A shock absorber's piston needs something soft to land on each time the suspension extends fully.

The part sits in a recess at the inner end of the damper's seal head: 38.2 mm across and 3.5 mm deep, with a 40 mm groove, 2 mm wide, starting 0.1 mm above the floor. It should stay there without glue. Level with the floor lies a loose washer, 28 outside and 20 bore, which your part must keep in. The 16 mm rod passes through the middle. A steel washer of 38 mm diameter lands on it, 8 mm above the recess floor.

With the machine on its stand, the spring and gas press on it steadily with up to 2 kN; landings come on top. It lives in damper oil at up to 120 °C. Annual need: 10,000.

Hot oil and a steady load call for a hard, oil-proof rubber: nitrile of 90 Shore A, compression moulded. Ordinary nitrile bears 100 °C for long but 120 °C only in short spells, as on a hard ride; its ageing in oil at 120 °C is to be tested.

The ring is 38 mm outside and 8 mm high, so 4.5 mm stands proud of the recess to be squeezed. The bore is 23 mm. That clears the rod by 3.5 mm all round, leaving room to bulge inward, and still covers the edge of the 28 mm washer.

Over the full section the steady load gives 2,000 / 718 = 2.8 MPa; on the landing face, which has a rounded rim, it is 3.3 MPa. A smaller ring would squeeze more and let the shock grow longer at rest.

A bead of 39.8 mm, 2 mm high, snaps into the groove and holds the ring in. The bead's foot and the outer rim are rounded by 1 mm, so that it goes in easily. Set after long standing is to be tested.

The part in CadQuery (millimetres):

```python
"""Top-out bumper. Its bead snaps into the seal head, and keeps washer and rod seal in."""

import cadquery as cq

LEAD = 0.5
BUMPER_D, BUMPER_BORE, BUMPER_H, BEAD_D, BEAD_H = 38, 23, 8, 39.8, 2  # 2.8 MPa over the full section under the steady 2 kN, and 4.5 proud of the head

bead = cq.Workplane("XY").circle(BEAD_D / 2).extrude(BEAD_H)

bumper = (
    cq.Workplane("XY")
    .circle(BUMPER_D / 2)
    .extrude(BUMPER_H)
    .union(bead)
    .faces("<Z or >Z")
    .edges()
    .fillet(2 * LEAD)
    .faces(">Z")
    .workplane()
    .hole(BUMPER_BORE)
)

result = bumper
```
